Two slides are stacked crosswise. This part stands on the lower slide's table and carries the motor end of the upper slide, 22 mm above it. The upper slide also rests on a separate support of the same height, nearer its middle.

Take x = 0 midway between two M4 threads in the upper slide's underside, at x = ±7.5; x runs toward the culture plate. The table has clearance holes under those threads. The upper slide covers x = -28 to 28. The table reaches from x = 32 to -12, then runs on as a wing 16 mm wide to x = -42, with an M4 thread at x = -36. The wing is centred on the line of holes. On one side, fixed parts of the lower slide come within 9.3 mm of that line.

The plate hangs at x = 118. Reckon with 15 N there for plate, carrier and a user's hand, and let this part bear the whole twist. One is needed per instrument, 100 a year.

The plate hangs far out to one side, so this support is mostly there to resist tipping. The twist is 15 x 118 = 1770 N mm.

The two screws at ±7.5 hold the upper slide. The bar ends at x = 12, so the far one is pulled with 1770 / 19.5 = 91 N, which is little for an M4. A third screw at x = -36 fixes the bar to the wing before the upper slide goes on. It lies outside that slide, where a key reaches it from above.

The bar is 16 mm wide, like the wing. That leaves 4 mm beside the 8 mm counterbore and 1.3 mm to the fixed parts. It runs on to a tip at x = -65 with one 6 mm chamfer.

I mill it from 6061 and face the underside last, to match the other support's 22 mm; a difference would tilt the upper slide. It is anodised black.

The part in OpenSCAD (millimetres):

```openscad
// Stage bar. It stands on the lower slide's table, carries the upper slide's motor end, and runs on past the end of the table's wing.

$fn = 96;

SLIDE_H = 46;
BED_T = 7;
CARRIAGE_H = 10;
TABLE_Z = BED_T + CARRIAGE_H;
TABLE_T = 7;
RISER_L = 24;
RISER_H = SLIDE_H - TABLE_Z - TABLE_T;
RISER_HOLES = [-7.5, 7.5];
// from the middle of its two through holes
BAR_TIP = -65;
BAR_W = 16;
BAR_CHAMFER = 6;
BAR_SCREW = -36;
// M4 cap screws
CLEAR = 4.5;
SINK_D = 8;
SINK = 4.5;
EPS = 0.01;

// A flat-bottomed hole along -z.
module bore(d, depth) {
    translate([0, 0, -depth])
        cylinder(d = d, h = depth + EPS);
}

// A through hole along -z, counterbored for a cap screw.
module sunk() {
    bore(CLEAR, 50);
    bore(SINK_D, SINK);
}

module bar() {
    difference() {
        linear_extrude(RISER_H)
            polygon([
                [BAR_TIP, -BAR_W / 2],
                [RISER_L / 2, -BAR_W / 2],
                [RISER_L / 2, BAR_W / 2],
                [BAR_TIP + BAR_CHAMFER, BAR_W / 2],
                [BAR_TIP, BAR_W / 2 - BAR_CHAMFER]
            ]);
        for (x = RISER_HOLES)
            translate([x, 0, RISER_H])
                bore(CLEAR, RISER_H + EPS);
        translate([BAR_SCREW, 0, RISER_H])
            sunk();
    }
}

bar();
```
